A motor hangs under the robot's first arm in a sheet-metal pod. Design the wall that closes the pod on the side away from the elbow. Distances run from the elbow axis along the arm, with depths below the arm's underside.

The motor is 60 mm square, centred at 104.6 mm, and slides 1.5 mm either way. The pod's side walls have inner faces at y = ±53.8 mm and end at 128.6 mm; their rivet holes are at 121 mm, 14.5 and 75 mm deep. The floor's upper face is 87.8 mm deep, with 1.2 mm inside bends. The lid is 1.2 mm thick. Two of its tabs, also with 1.2 mm bends, stand at 60° to the arm's length; their outer faces are centred at 133.2, ±43.3 mm, with a rivet hole 14.5 mm deep.

Beyond the pod, a cover on the second arm sweeps past, never closer than 148 mm to the elbow axis. Rivets are 3 mm. We need 400 a year.

The sweeping cover decides the shape. A square box reaching 140 mm from the elbow would have corners at √(140² + 55²) = 150 mm, and the cover would hit them. I slant both corners to follow the lid's tabs. The flat rear face is then 68 mm wide, and its corners lie at √(140² + 34²) = 144 mm, 4 mm clear. The motor keeps 2.7 mm at the end of its slide.

The wall is one strip of 1.2 mm 5052, laser-cut and bent four times, from the ends inward. Its end legs lap 14.6 mm inside the pod's walls. It is 83.8 mm high and stops short of the bends in floor and lid, so it can lie flat against its neighbours.

The legs have 3.1 mm rivet holes, because the rivets set there. On the slants this sheet lies under the rivet heads, so those holes are 3.5 mm and take up the scatter of the bends.

CAD program (build123d, mm):

```python
"""Pod back. The elbow axis is at x = -175, y = 0, and x grows away from it; z = 0 is the arm's underside, with z upward."""

import math
from typing import NamedTuple
from build123d import *

PITCH = {3: 0.5, 4: 0.7, 5: 0.8, 6: 1, 8: 1.25}
SKIN, SKIN_R = 1.2, 1.2  # aluminium covers: thickness, inside bend radius
SLOT_TRAVEL = 3  # of each motor mount, to tension its belt
RIVET_HOLE, RIVET_PASS = 3.1, 3.5  # in the far sheet, and under the head


class Holes(NamedTuple):
    """A pattern of like holes: their mouths, the way that face looks, and how they are made."""
    name: str
    at: list
    out: tuple
    kind: str  # drill, ream, tap or slot
    d: float
    depth: float
    blind: bool = False
    sink: tuple = ()  # counterbore (diameter, depth), or countersink (diameter,)
    tip: float = 0.18  # the drill's point, in diameters


def grid(xs, ys):
    return [(x, y) for x in xs for y in ys]


def both(size, middle=0):
    return (middle - size, middle + size)


def outline(corners):
    """A sketch through corners (x, y) or (x, y, radius)."""
    if sum(a[0] * b[1] - b[0] * a[1] for a, b in zip(corners, corners[1:] + corners[:1])) < 0:
        corners = corners[::-1]
    with BuildSketch() as sketch:
        Polygon(*[c[:2] for c in corners], align=None)
        for r in sorted({c[2] for c in corners if len(c) > 2 and c[2]}):
            fillet([sketch.vertices().sort_by_distance((c[0], c[1], 0))[0] for c in corners if len(c) > 2 and c[2] == r], r)
    return sketch.sketch


def slab(corners, z0, z1, mode=Mode.ADD, plane=Plane.XY):
    extrude(plane.offset(z0) * outline(corners), amount=z1 - z0, mode=mode)


def chamfered(profile):
    """A turned section, (diameter, z) or (diameter, z, chamfer), as plain (radius, z) points."""
    profile = [p for p, before in zip(profile, profile[-1:] + profile) if p != before]
    points, plain = [Vector(p[0] / 2, p[1]) for p in profile], []
    for k, p in enumerate(profile):
        sides = (points[k - 1], points[(k + 1) % len(points)])
        plain += [points[k] + (q - points[k]).normalized() * p[2] for q in sides] if len(p) > 2 else [points[k]]
    return [(p.X, p.Y) for p in plain]


def strip(path, t, r):
    """The section of a bent strip whose metal lies left of the path; a third number is that bend's own radius."""
    points = [Vector(p[0], p[1]) for p in path]
    ways = [(b - a).normalized() for a, b in zip(points, points[1:])]
    near, far = [], []
    for k, p in enumerate(points):
        a, b = ways[max(k - 1, 0)], ways[min(k, len(ways) - 1)]
        q = p + Vector(-a.Y - b.Y, a.X + b.X) * (t / (1 + a.dot(b)))
        inner, turn = path[k][2] if len(path[k]) > 2 else r, a.cross(b).Z
        radii = (0, 0) if abs(turn) < 1e-9 else (inner + t, inner) if turn > 0 else (inner, inner + t)
        near.append((p.X, p.Y, radii[0]))
        far.append((q.X, q.Y, radii[1]))
    return near + far[::-1]


def edge_plane(a, b, z=0):
    """The plane across the edge a to b: x outward (to its right), y up."""
    way = (Vector(*b) - Vector(*a)).normalized()
    return Plane((*b, z), x_dir=(way.Y, -way.X, 0), z_dir=-way)


def tap_drill(h):
    """Diameter and depth of the hole that is drilled first."""
    if h.kind == "tap":
        return h.d - PITCH[h.d], h.depth + 2.5 * PITCH[h.d]
    return (h.d - 0.2, h.depth + 1) if h.kind == "ream" else (h.d, h.depth)


def pierce(*patterns):
    for h in patterns:
        mouths = [Plane(p, z_dir=h.out) for p in h.at]
        if h.kind == "slot":
            extrude([m.location * f for m in mouths for f in slot_face(h.d).faces()], amount=-h.depth, mode=Mode.SUBTRACT)
            continue
        core, deep = tap_drill(h)
        mouth = [(h.d, 0)] if not h.sink else [(h.sink[0], 0), (h.d, (h.d - h.sink[0]) / 2)] if len(h.sink) == 1 else [(h.sink[0], 0), (h.sink[0], -h.sink[1]), (h.d, -h.sink[1])]
        pilot = [(core, -h.depth), (core, -deep)] if h.kind != "drill" else []
        floor = pilot + [(0, -deep - h.tip * core)] if h.blind else [(0, -h.depth)]
        section = outline(chamfered([(0, 0), *mouth, (h.d, -h.depth), *floor]))
        cutter = Solid.revolve((Plane.XZ * section).face(), 360, Axis.Z)
        with Locations(*mouths):
            add(cutter, mode=Mode.SUBTRACT)


def slot_face(width):
    with BuildSketch() as slot:
        SlotCenterToCenter(SLOT_TRAVEL, width)
    return slot.sketch


POD_X, POD_HALF, POD_DEPTH, POD_REAR_HALF, POD_REAR_ANGLE = (-103, -35), 55, 89, 34, 30
CORNER_CUT = 10
CORNER_RIVET = 17
POD_RIVET_Z, POD_REAR_RIVET_X = (-14.5, -75), -54
SETBACK = SKIN + SKIN_R
POD_CORNER = (POD_X[0] + SKIN, POD_HALF - SKIN)
POD_REAR_X = POD_X[1] - (POD_CORNER[1] - POD_REAR_HALF) * math.tan(math.radians(POD_REAR_ANGLE))
POD_INNER_Z = (SETBACK + 0.2 - POD_DEPTH, -SETBACK - 0.2)
POD_SLANTS = [((POD_CORNER[0] + CORNER_CUT, POD_CORNER[1]), (POD_CORNER[0], POD_CORNER[1] - CORNER_CUT)), ((POD_X[1], POD_REAR_HALF), (POD_REAR_X, POD_CORNER[1]))]
POD_SLANTS += [((b[0], -b[1]), (a[0], -a[1])) for a, b in POD_SLANTS]


def slant_rivet(a, b, depth):
    face = edge_plane(a, b)
    middle = ((a[0] + b[0]) / 2, (a[1] + b[1]) / 2, POD_RIVET_Z[0])
    return Holes("lid rivet", [middle], tuple(face.x_dir), "drill", RIVET_HOLE, depth)


def rivet_holes(points, out, depth=2 * SKIN):
    return Holes("rivets", points, out, "drill", RIVET_HOLE, depth)


def eased(*patterns):
    """In the sheet under the heads, where they take up the bends' scatter."""
    return [h._replace(d=RIVET_PASS) for h in patterns]


POD_LID_RIVETS = [slant_rivet(a, b, 2 * SKIN) for a, b in POD_SLANTS]
POD_RIVETS = [*[rivet_holes([(x, s * POD_HALF, z) for x, z in grid((POD_CORNER[0] + CORNER_RIVET, POD_REAR_RIVET_X), POD_RIVET_Z)], (0, s, 0)) for s in (-1, 1)],
              rivet_holes([(POD_X[0], y, z) for y, z in grid(both(POD_CORNER[1] - CORNER_RIVET), POD_RIVET_Z)], (-1, 0, 0))]

leg, side = POD_REAR_RIVET_X - 7, POD_CORNER[1]
with BuildPart() as back:
    slab(strip([(leg, -side), (POD_REAR_X, -side), (POD_X[1], -POD_REAR_HALF), (POD_X[1], POD_REAR_HALF), (POD_REAR_X, side), (leg, side)], SKIN, SKIN_R), *POD_INNER_Z)
    pierce(*POD_RIVETS[:2], *eased(*POD_LID_RIVETS[1::2]))

result = back.part
```
